Eight of these pillars hold the two decks of a small quadcopter apart.

- Distance between the decks: 25 mm. All eight must match, or the decks warp.
- An M3 screw enters from each end, 3.6 to 4 mm deep.
- The pillar must be held against turning with a spanner while its screws are tightened.
- The battery presses up to 10 N on one pillar at full thrust; crashes add knocks from the side.
- Outdoor use in dry weather. The pillars stay in plain view on a premium craft.
- Every gram counts.
- Make 72 a year.

Ten newtons is nothing for a metal pillar, so threads, spanner and mass decide the shape. It starts as 5.5 mm hexagon bar of 7075-T6 aluminium, which is light and holds a small thread well. The hexagon stays whole for 4 mm at each end and takes a spanner.

Each end is tapped M3 for 5.5 mm in a hole drilled 7 mm deep, so a 4 mm screw never reaches the end of the thread. The wall between thread and flat is 1.25 mm.

Between the ends a lathe cuts a curved waist down to 4.4 mm. It takes away 42% of the section at the middle, where the bar is solid and no thread needs the metal. Facing the second end sets the 25 mm length. Small chamfers lead the screws in, and red anodising protects the surface.

CAD program (build123d, mm):

```python
"""Standoff."""

from math import cos, radians, tan
from build123d import *

STANDOFF_L = 25
M3 = 3
M3_TAP_DRILL = 2.5
STANDOFF_AF, STANDOFF_WAIST, STANDOFF_END, STANDOFF_CHAMFER = 5.5, 4.4, 4, 0.3
STANDOFF_D, STANDOFF_TURNED_D = STANDOFF_AF / cos(radians(30)), 6.6  # over the corners; the waist runs out clear of them
STANDOFF_THREAD, STANDOFF_DRILL = 5.5, 7

r, c = STANDOFF_TURNED_D / 2, STANDOFF_CHAMFER
face, point = STANDOFF_D / 2 - c, M3_TAP_DRILL / 2 / tan(radians(59))
with BuildPart() as standoff:
    with BuildSketch(Plane.XZ):
        with BuildLine():
            for end, way in ((0, 1), (STANDOFF_L, -1)):
                Polyline([(x, end + way * z) for x, z in [(r, STANDOFF_END), (r, r - face), (face, 0), (M3 / 2 + c, 0), (M3 / 2, c), (M3 / 2, STANDOFF_THREAD), (M3_TAP_DRILL / 2, STANDOFF_THREAD),
                                                          (M3_TAP_DRILL / 2, STANDOFF_DRILL), (0, STANDOFF_DRILL + point), (0, STANDOFF_L / 2)]])
            ThreePointArc((r, STANDOFF_END), (STANDOFF_WAIST / 2, STANDOFF_L / 2), (r, STANDOFF_L - STANDOFF_END))
        make_face()
    revolve(axis=Axis.Z)
    with BuildSketch():
        RegularPolygon(STANDOFF_AF / 2, 6, major_radius=False)
    extrude(amount=STANDOFF_L, mode=Mode.INTERSECT)

result = standoff.part
```
